Design the link from a robot's shoulder to its elbow, whose parallel axis lies 760 mm above. Datum: shoulder axis; x forward, z up, y along the axis, outside negative (mm). Angles run from +x, seen from outside.

- Shoulder output: Ø160, face y −120. M10 at r68 (−17, 0, 17, 60°) and r48 (−24, 0, 24°), from 30, 150 and 270°. Pin Ø10, r48, 90°.
- Elbow output: Ø118, face y −98. M8 at r49 (−20, 0, 20°) and r33 (±14.5°), from 45, 165 and 285°. Pin Ø8, r45, 105°.
- Reducer bodies: Ø221 and Ø159.
- Two cables pass along it, from conduit clamps at (−33, 143) and (−30, 652), y −148.
- Stops: a 25 mm buffer at r146 on the 239° radius, y −103 to −128, its face parallel to that radius and 29 mm above it, met with the arm 85.5° back; elbow pins at r97, y −60 to −82, Ø24 with their sleeves, at −62° and −6° when the forearm is square to the arm, turning from −90 to 170°.
- Gauge pins for zero: Ø8 at (0, 123), arm upright; Ø6 at r90, 128° about the elbow axis, forearm square.
- Clamp screws: M5, 56 mm apart in x.

Loads: 3000 N m at the shoulder, 45 kN on the buffer, up to 2450 N m of twist from the base's drive when the arm is upright, and up to 6090 N m when the base hits its stop; 50 kg hangs at y 0. 300 yearly.

Stiffness and stop blows decide the material. Ductile iron bends less than half as much as aluminium in the same section, and its weight lies close to the shoulder. At 300 a year, one pattern and a core make the hollow shape cheaply.

The link is a closed box, about 117 × 116 mm at the waist with 8 to 10 mm walls. The shoulder's peak gives 3000 N m / 126 cm³ = 24 MPa. A blow on the buffer bends it harder: 45 kN × 146 mm = 6570 N m, which counted in full at the waist gives 52 MPa, about a fifth of the iron's yield of some 250 MPa. The closed section also resists twist: 50 kg hanging some 145 mm to one side makes about 70 N m. Swinging round the base with the arm upright makes far more, up to the drive's 2450 N m, or 13 MPa of shear in an 8 mm wall. If the base hits its stop, the pin there bends at 42 kN × 145 mm = 6090 N m at most, which counted in full gives 33 MPa, still under a quarter of the iron's yield in shear of some 145 MPa.

Each end has a deep recess on the outside. The screws go in there, through floors 28 and 24 mm thick, with their heads sunk 10.5 and 8.5 mm. One core joins both recesses, so the cables run inside, past clamp seats at each end.

The stop lugs are cast on. The rear one has its face angled to lie flat on the buffer. Bored reliefs clear the reducer bodies. Machined faces carry 3 mm of stock.

The part in CadQuery (millimetres):

```python
"""Upper arm. J2 is the shoulder axis and J3 the elbow's. The turret carries the shoulder's reducer on its cheek; the J2 buffer is a crush tube with a pad on its end."""

import math
import cadquery as cq

ARM_LENGTH = 760  # J2 to J3
J2_RANGE = (-85, 150)
J3_RANGE = (-90, 170)
STOCK = 3  # left on cast faces that are machined
DRAFT = 1.5
LEAD_IN = 0.5
PITCH = {3: 0.5, 4: 0.7, 5: 0.8, 6: 1, 8: 1.25, 10: 1.5, 12: 1.75, 20: 1.5, 32: 1.5, 40: 1.5}
TAP_DRILL = {3: 2.5, 4: 3.3, 5: 4.2, 6: 5, 8: 6.8, 10: 8.5, 12: 10.2, 20: 18.5}
CLEAR = {3: 3.4, 4: 4.5, 5: 5.5, 6: 6.6, 8: 9, 10: 11, 12: 13.5}
COUNTERBORE = {3: 6.5, 4: 8, 5: 10, 6: 11, 8: 15, 10: 17.5, 12: 20}
J2_REDUCER_OUTSIDE, J2_REDUCER_OUTPUT, J2_REDUCER_FACE = 221, 160, 47
J3_REDUCER_PILOT, J3_REDUCER_OUTPUT, J3_REDUCER_FACE = 133, 118, 38
CHEEK_FACE = -73
J2_ZERO = (0, 123)  # from J2: a gauge pin of 8 passes through the upright arm into the cheek's pad
BUFFER_R = 146
BUFFER_ANGLE = 239
BUFFER_PAD = 3
BUFFER_GAP = 0.5
CRUSH_W = 25
CRUSH_LENGTH = 30
HORN_FACE = 4
CLAMP_PITCH = 56
ARM_LOW_R, ARM_HIGH_R, ARM_WAIST = 103, 80, 24
ARM_INNER, ARM_PARTING, ARM_WALL = -86, -112, 8
ARM_CROWN = [(-157, -103), (-203, 340), (-133, 840)]  # y, z on the arched outer face
J2_FACE, J2_FLOOR = CHEEK_FACE - J2_REDUCER_FACE, -148  # the carrier's face, the recess's floor
J3_FLOOR, ARM_LEDGE_Y, ARM_TOP_FACE = -122, -134, -84
FRONT_LUG_AT, FRONT_LUG_LENGTH, FRONT_LUG_ANGLE = (52, 141), 62, 12
J3_ZERO_R, J3_ZERO_ANGLE = 90, 128  # a gauge pin of 6 passes through the arm's ear into the elbow's
REAR_LUG_END, REAR_LUG_TOP, REAR_LUG_ANGLE = (-132, 123), 149, 98  # its milled end, which clears the turret until the crush tube has folded
J3_LUG_R, J3_LUG_END = (82.5, 103), -70  # the J3 stop lug on the arm's inner side
ARM_CLAMP_Y, ARM_CLAMPS = -148, [(-33, 143), (-30, 652)]
HUB_FACE = -60
J3_FACE = HUB_FACE - J3_REDUCER_FACE
J3_STOP_R, J3_STOP_BUFFER = 97, 24
J3_STOP_ANGLES = (-62, -6)


def polar(r, angle, at=(0, 0)):
    return (at[0] + r * math.cos(math.radians(angle)), at[1] + r * math.sin(math.radians(angle)))


def side(y):
    """The plane at y whose sketch has x to the right and z up; it faces -y."""
    return cq.Workplane("XZ", origin=(0, y, 0))


def outline(points, radius):
    """A polygon with rounded corners."""
    wire = cq.Wire.makePolygon([cq.Vector(*p) for p in points], close=True)
    return cq.Sketch().face(wire).vertices().fillet(radius).reset()


def oblong(at, w, h, r, angle=0):
    return cq.Sketch().push([at]).rect(w, h, angle).reset().vertices().fillet(r).reset()


def block(at, w, h, depth):
    """From y = 0 outwards."""
    return side(0).center(*at).rect(w, h).extrude(depth)


def tangents(a, ra, b, rb):
    """Where the two outer tangents touch circles a and b: left a, left b, right b, right a."""
    way, spread = math.degrees(math.atan2(b[1] - a[1], b[0] - a[0])), math.degrees(math.acos((ra - rb) / math.dist(a, b)))
    return polar(ra, way + spread, a), polar(rb, way + spread, b), polar(rb, way - spread, b), polar(ra, way - spread, a), way


def teardrop(y, a, ra, b, rb):
    la, lb, rb_, ra_, way = tangents(a, ra, b, rb)
    return (
        side(y)
        .moveTo(*ra_)
        .lineTo(*rb_)
        .threePointArc(polar(rb, way, b), lb)
        .lineTo(*la)
        .threePointArc(polar(ra, way + 180, a), ra_)
        .close()
    )


def drafted(sketch, y, up, down=0, edge=0):
    """A sketch in the parting plane at y, drawn both ways with draft; edge rounds the upper rim."""
    part = side(y).placeSketch(sketch).extrude(up, taper=DRAFT)
    if edge:
        part = part.faces("<Y").edges().fillet(edge)
    if down:
        part = part.union(side(y).placeSketch(sketch).extrude(down, taper=DRAFT).mirror("XZ", (0, y, 0)))
    return part


def spun(plane, at, points):
    """A section of (radius, height) turned about the plane's normal, at each of the places."""
    one = cq.Workplane("XZ").polyline(points).close().revolve(360, (0, 0, 0), (0, 1, 0)).val()
    return cq.Workplane(plane).pushPoints(at).eachpoint(lambda loc: one.moved(loc), True)


CONE = math.tan(math.radians(20))  # a carbide drill's point


def bore(plane, at, d, z, top, lead=LEAD_IN):
    r, clear = d / 2, top + 0.5
    wall = [(r, top - lead), (r + lead, top), (r + lead, clear)] if lead else [(r, clear)]
    return spun(plane, at, [(0, z), (r, z), *wall, (0, clear)])


def drilled(plane, at, d, z, top):
    """Full diameter down to z."""
    r, clear = d / 2, top + 0.5
    return spun(plane, at, [(0, z - r * CONE), (r, z), (r, clear), (0, clear)])


def stepped(plane, at, d, drill, top, depth, spare):
    """spare: drilled beyond the tap or reamer."""
    r, core, floor, clear = d / 2, drill / 2, top - depth - spare, top + 0.5
    return spun(plane, at, [(0, floor - core * CONE), (core, floor), (core, top - depth), (r, top - depth), (r, clear), (0, clear)])


def tapped(plane, at, m, top, depth):
    return stepped(plane, at, m, TAP_DRILL[m], top, depth, 2 * PITCH[m] + 0.5)


def reamed(plane, at, d, top, depth):
    return stepped(plane, at, d, d - 0.2, top, depth, 0.5)


NEAR, FAR = "XZ", cq.Plane((0, 0, 0), (1, 0, 0), (0, 1, 0))  # NEAR: x, z, heights -y; FAR: x, -z, heights y


def over(points):
    """The same places, seen from the opposite set-up."""
    return [(a, -b) for a, b in points]


J3_ON_ARM = (0, ARM_LENGTH)
J2_OUTPUT_SCREWS = [polar(r, a + b) for a in (30, 150, 270) for r, b in ((68, -17), (68, 0), (68, 17), (48, -24), (48, 0), (48, 24), (68, 60))]
J3_OUTPUT_SCREWS = [polar(r, a + b, J3_ON_ARM) for a in (45, 165, 285) for r, b in ((49, -20), (49, 0), (49, 20), (33, -14.5), (33, 14.5))]
J2_DOWEL, J3_DOWEL = polar(48, 90), polar(45, 105, J3_ON_ARM)
ARM_HOLES = [(-60, 110), (-40, 121), (-20, 122), (-55, 685), (5, 671)]  # the milling fixture holds by them, and the recesses drain through them
J2_SEAT, J3_SEAT = -J2_FLOOR - 10.5, -J3_FLOOR - 8.5  # under the heads in the recesses


def arm_plan(y, inset):
    """Straight at the back and hollow at the front, between the two bosses."""
    ra, rb = ARM_LOW_R - inset, ARM_HIGH_R - inset
    back_low, back_high, *_ = tangents((0, 0), ra, J3_ON_ARM, rb)
    front_low, front_high = polar(ra, 28), polar(rb, -25, J3_ON_ARM)
    return (
        side(y)
        .moveTo(*back_high)
        .lineTo(*back_low)
        .threePointArc((0, -ra), front_low)
        .spline(
            [(55 - inset, 150), (ARM_WAIST - inset, 400), (46 - inset, 630), front_high],
            tangents=[polar(1, 118), polar(1, 65)],
            includeCurrent=True,
        )
        .threePointArc((0, ARM_LENGTH + rb), back_high)
        .close()
    )


def arm_crown(inset):
    """All that lies under the arched outer face."""
    arch = cq.Edge.makeThreePointArc(*[cq.Vector(y + inset, z, 0) for y, z in ARM_CROWN])
    a, middle, b = [arch.positionAt(t) for t in (-0.03, 0.5, 1.03)]
    return (
        cq.Workplane("YZ", origin=(-200, 0, 0))
        .moveTo(a.x, a.y)
        .threePointArc((middle.x, middle.y), (b.x, b.y))
        .lineTo(0, b.y)
        .lineTo(0, a.y)
        .close()
        .extrude(400)
    )


def j3_lug():
    """Between the two stop pins' ends of travel; its draft leaves half a degree past the range."""
    clear = math.degrees(math.asin(J3_STOP_BUFFER / 2 / J3_STOP_R))
    first, last = J3_STOP_ANGLES[1] + J3_RANGE[1] + clear, J3_STOP_ANGLES[0] + J3_RANGE[0] + 360 - clear
    corners = ((ARM_HIGH_R - 10, first), (J3_LUG_R[1], first), (J3_LUG_R[1], last), (ARM_HIGH_R - 10, last))
    return outline([polar(r, angle, J3_ON_ARM) for r, angle in corners], 3)


def rear_lug():
    """Its face lies flat on the J2 buffer, just past the range."""
    angle = BUFFER_ANGLE + J2_RANGE[0] - BUFFER_GAP
    near, far = [polar(CRUSH_LENGTH + BUFFER_PAD - HORN_FACE, angle - 90, polar(r, angle)) for r in (ARM_LOW_R + 8, BUFFER_R + CRUSH_W / 2 + 4)]
    return outline([near, (near[0], REAR_LUG_TOP), (REAR_LUG_END[0] - STOCK - 4, REAR_LUG_TOP), far], 4)


def arm_outside():
    depth, slope = 100, math.tan(math.radians(DRAFT))

    def half(y, inset):
        return cq.Workplane(obj=cq.Solid.makeLoft([arm_plan(ARM_PARTING, -1).val(), arm_plan(y, inset).val()]))

    outer = half(ARM_PARTING - depth, depth * slope - 1).intersect(arm_crown(0)).faces("<Y").edges().fillet(13)
    inner = half(ARM_INNER, (ARM_INNER - ARM_PARTING) * slope - 1).faces(">Y").edges().fillet(11)
    boss = (
        cq.Workplane(FAR)
        .workplane(offset=ARM_PARTING)
        .center(0, -ARM_LENGTH)
        .circle(ARM_HIGH_R - 2)
        .extrude(ARM_TOP_FACE + STOCK - ARM_PARTING, taper=DRAFT)
    )
    part = (
        outer.union(inner)
        .union(boss)
        # front lug: it meets the turret 5 degrees past the range, far below the floor that the robot stands on
        .union(drafted(oblong(FRONT_LUG_AT, FRONT_LUG_LENGTH, 46, 5, FRONT_LUG_ANGLE), ARM_PARTING, 16, 12, edge=3))
        .union(drafted(rear_lug(), ARM_PARTING, 17, 7, edge=2))
        # the ear for the J3 zero pin
        .union(drafted(oblong(polar(J3_ZERO_R - 8, J3_ZERO_ANGLE, J3_ON_ARM), 34, 18, 4, J3_ZERO_ANGLE), ARM_PARTING, 8, 14))
        .union(drafted(j3_lug(), ARM_PARTING, 3, J3_LUG_END - ARM_PARTING))
    )
    for at in ((-31, 242), (-29, 566)):
        part = part.union(drafted(oblong(at, 72, 24, 8), -180, 40).intersect(arm_crown(-1.5)))  # label pads
    return part


def arm_rooms():
    """One core from recess to recess, and the reliefs round the two reducers."""
    w = ARM_WALL
    core = (
        arm_plan(ARM_INNER - w, w + 1)
        .extrude(220 + ARM_INNER - w)
        .intersect(block((0, 396), 300, 510, 220))
        .intersect(arm_crown(w))
    )
    core = core.edges().filter(lambda e: e.Length() > 400).fillet(6)
    ledge = block((-25, 685), 200, 50, -ARM_LEDGE_Y).cut(side(0).center(*J3_ON_ARM).circle(66).extrude(-ARM_LEDGE_Y))
    core = (
        core.cut(block((-25, 130), 200, 60, STOCK - J2_FLOOR))
        .cut(block((-25, 665), 200, 60, -ARM_CLAMP_Y))
        .union(teardrop(J2_FLOOR - STOCK, (0, 0), 89, (-34, 128), 47).extrude(75, taper=1.1))
        .union(teardrop(J3_FLOOR - STOCK, J3_ON_ARM, 65, (-30, 662), 42).extrude(95, taper=1.1))
        .cut(block((-25, 650), 200, 36, -ARM_CLAMP_Y))  # the upper clamp's pad
        .cut(ledge)  # the ledge in the upper recess
        .cut(block((-25, 95), 200, 10, 2 * STOCK - J2_FLOOR))  # the rib across the lower one
        # the lower clamp's seat
        .union(side(ARM_CLAMP_Y).placeSketch(oblong(ARM_CLAMPS[0], 72, 24, 6)).extrude(STOCK + 1 - J2_FLOOR + ARM_CLAMP_Y))
    )
    relief = side(ARM_PARTING + 40).circle(J2_REDUCER_OUTSIDE / 2 + 1).extrude(40, taper=DRAFT)
    seat = spun(FAR, over([J3_ON_ARM]), [(0, J3_FACE + STOCK), (55, J3_FACE + STOCK), (56, J3_FACE + 5 + STOCK), (65, J3_FACE + 5 + STOCK), (65.5, -70), (0, -70)])
    return [core, relief, seat]


def arm_cuts():
    j2, j3, top = [(0, 0)], [J3_ON_ARM], over([J3_ON_ARM])
    (x, z), (dx, dz) = polar(FRONT_LUG_LENGTH / 2, FRONT_LUG_ANGLE, FRONT_LUG_AT), polar(1, FRONT_LUG_ANGLE)
    lug_end = cq.Plane((x, ARM_PARTING - 2, z), (-dz, 0, dx), (dx, 0, dz))
    clamp_screws = [(a + b, c) for a, c in ARM_CLAMPS for b in (-CLAMP_PITCH / 2, CLAMP_PITCH / 2)]
    return [
        # fixture holes
        drilled(NEAR, ARM_HOLES, TAP_DRILL[10], -ARM_INNER - 1, STOCK - J2_FLOOR),
        # inside
        bore(FAR, j2, J2_REDUCER_OUTSIDE + 8, J2_FACE + 5, ARM_INNER, lead=0),
        bore(FAR, j2, J2_REDUCER_OUTSIDE, J2_FACE + 5, ARM_PARTING, lead=0),
        bore(FAR, j2, J2_REDUCER_OUTPUT, J2_FACE, J2_FACE + 5),
        bore(FAR, top, 2 * J3_LUG_R[0], ARM_TOP_FACE, J3_LUG_END, lead=0),
        bore(FAR, top, J3_REDUCER_PILOT + 4, J3_FACE + 5, ARM_TOP_FACE, lead=1),
        bore(FAR, top, J3_REDUCER_OUTPUT, J3_FACE, J3_FACE + 5),
        # outside
        bore(NEAR, j2, 168, -J2_FLOOR, STOCK - J2_FLOOR, lead=0),
        bore(NEAR, J2_OUTPUT_SCREWS, COUNTERBORE[10], J2_SEAT, -J2_FLOOR, lead=0),
        bore(NEAR, j3, 122, -J3_FLOOR, STOCK - J3_FLOOR, lead=0),
        bore(NEAR, J3_OUTPUT_SCREWS, COUNTERBORE[8], J3_SEAT, -J3_FLOOR, lead=0),
        side(ARM_PARTING + 13).center(*polar(6, REAR_LUG_ANGLE + 90, REAR_LUG_END)).slot2D(76, 12, REAR_LUG_ANGLE).extrude(13 + 18 + 0.5),
        # screws
        drilled(NEAR, J2_OUTPUT_SCREWS, CLEAR[10], -J2_FACE - 1, J2_SEAT),
        drilled(NEAR, J3_OUTPUT_SCREWS, CLEAR[8], -J3_FACE - 1, J3_SEAT),
        tapped(NEAR, clamp_screws, 5, -ARM_CLAMP_Y, 12),
        drilled(NEAR, j2, TAP_DRILL[6], -J2_FACE - 1, -J2_FLOOR),
        tapped(NEAR, j2, 6, -J2_FLOOR, 10),
        drilled(NEAR, j3, TAP_DRILL[6], -J3_FACE - 1, -J3_FLOOR),
        tapped(NEAR, j3, 6, -J3_FLOOR, 10),
        # dowels
        reamed(FAR, over([J2_DOWEL]), 10, J2_FACE, 11),
        reamed(FAR, over([J3_DOWEL]), 8, J3_FACE, 9),
        reamed(FAR, over([J2_ZERO]), 8, ARM_INNER, ARM_INNER - J2_FLOOR + STOCK + 1),
        reamed(FAR, over([polar(J3_ZERO_R, J3_ZERO_ANGLE, J3_ON_ARM)]), 6, ARM_PARTING + 14, 23),
        # front lug
        tapped(lug_end, [(-13, 0), (13, 0)], 6, 0, 12),
    ]


part = arm_outside()
for room in arm_rooms():
    part = part.cut(room)
for tool in arm_cuts():
    part = part.cut(tool, clean=False)

result = part
```
